A quadcopter's motor controller sheds its heat downwards, into a narrow space above a flat plate. Datum: centre of the board's underside, x across, y along the flight direction.

- Plate: 7.8 mm below the board.
- Heat: 34 W continuous in air of up to 40 °C. In flight the air moves along y.
- The board's underside is live. Insulating adhesive tape, 0.25 mm thick and 0.6 W/mK, goes between.
- Four M4 nuts of 8.74 mm diameter stand on the plate at (±21.4, ±18). Their screws' tips reach 3 mm above the plate.
- Rubber mounts, 10 mm across, at (±46, ±35). Capacitor leads start at y = ±36.6, motor leads at x = ±55.
- Mass matters.
- 2,000 a year.

Fins along the air stream have one constant section, so the sink is an aluminium 6063 extrusion, sawn to 64 mm and anodised.

At 80 x 64 mm it stays clear of mounts and leads. The area also keeps the tape from mattering: 34 x 0.00025 / (0.6 x 0.08 x 0.064) = 2.8 K across it. The base is 1.1 mm thick. Sixteen fins, 1 mm thick and 4.6 mm high, give about 145 cm² to the air, against 51 cm² for a flat plate. Their tips stay 1.85 mm above the plate below.

The nuts and screw tips would foul an even row of fins. So the row leaves a lane of 12.5 mm on each side, from x = 14.5 to 27, where only the thin base passes over them. The other fins stand at a pitch of 4 mm. The piece weighs about 28 g.

CAD program (CadQuery, mm):

```python
"""Heat sink."""

import cadquery as cq

SINK_W = 80
SINK_L = 64
SINK_BASE = 1.1
FIN_T, FIN_H, FIN_XS = 1, 4.6, (2, 6, 10, 14, 27.5, 31.5, 35.5, 39.5)  # the lane between 14 and 27.5 clears the M4 nuts and their screws' tips

# the flat back is z = 0 and the fins hang under it
sink = (
    cq.Workplane("XY", origin=(0, 0, -SINK_BASE))
    .box(SINK_W, SINK_L, SINK_BASE, centered=(True, True, False))
    .faces("<Z")
    .workplane()
    .pushPoints([(s * x, 0) for x in FIN_XS for s in (1, -1)])
    .rect(FIN_T, SINK_L)
    .extrude(FIN_H)
    .edges("|Y")
    .fillet(0.4)
)

result = sink
```
